The front wheel of a rubber track turns the belt round and takes its tension.

- Datum: wheel axis and mid-plane.
- Belt: its inner face wraps at 145 mm radius. Guide horns stand in two rows, from 16 to 34 mm either side of the mid-plane and 20 mm high.
- Bearings: two of 35 × 80 × 21 mm. The axle's shoulders hold their inner faces 34 mm from the mid-plane.
- Room: the fork that carries the axle has inner faces 74 mm from the mid-plane. Loose collars fill the gap to the bearings.
- Load: 36 kN across the axle when a stone drives the wheel fully back.
- Mud packs into anything closed.
- 80 a year.

Between the two rows of horns there is a lane 32 mm wide. I run a single 30 mm rim in it, so the horns guide the belt with 1 mm to spare on each side. The rim is 18 mm thick.

The hub is much wider than the rim, because the bearings need to sit apart. It is 110 mm long, bored 79.98 mm for a light press at each end, with 11 mm of iron round the bearing at the face. A 12 mm web joins hub and rim. Six holes of about 46 mm let mud out and save weight. Between them 277 mm of web is left, so 36 kN makes a mean shear of only 11 MPa.

This stepped shape is a natural casting, and ductile iron stands the shock. Hub and holes taper so that the pattern draws from the sand. Bearing seats, hub faces and rim are machined.

CAD program (CadQuery, mm):

```python
"""Idler."""

import cadquery as cq

PRESS = 0.02
HORN_Y = (16, 34)
IDLER_BEARING = (35, 80, 21)
IDLER_R = 145
IDLER_HUB = 110


def turned(*corners):
    """A round piece from half its section: corners (diameter, z)."""
    return (
        cq.Workplane("XZ")
        .polyline([(d / 2, z) for d, z in corners])
        .close()
        .revolve(360, (0, 0, 0), (0, 1, 0))
    )


def both_ends(*half):
    """The corners of a section, and their mirror image below z = 0."""
    return [*half, *((d, -z) for d, z in half[::-1])]


def idler_casting():
    rim, hub = HORN_Y[0] - 1, IDLER_HUB / 2
    wheel = (
        cq.Workplane("XZ")
        .polyline(both_ends((0, hub), (51, hub), (55, 6), (IDLER_R - 19, 6), (IDLER_R - 18, rim), (IDLER_R, rim)))
        .close()
        .revolve(360, (0, 0, 0), (0, 1, 0))
        .edges("%CIRCLE")
        .filter(lambda e: abs(abs(e.Center().z) - 6) < 0.01)
        .fillet(4)
    )
    hole = turned((0, 8), (47, 8), (45, 0), (47, -8), (0, -8))
    holes = cq.Workplane("XY").polarArray(88, 0, 360, 6).eachpoint(hole.val())
    return wheel.cut(holes)


def idler_bore():
    end, (_, seat, width) = IDLER_HUB / 2, IDLER_BEARING
    return turned(*both_ends((0, end), (seat + 2, end), (seat - PRESS, end - 1), (seat - PRESS, end - width), (seat - 8, end - width)))


result = idler_casting().cut(idler_bore())
```
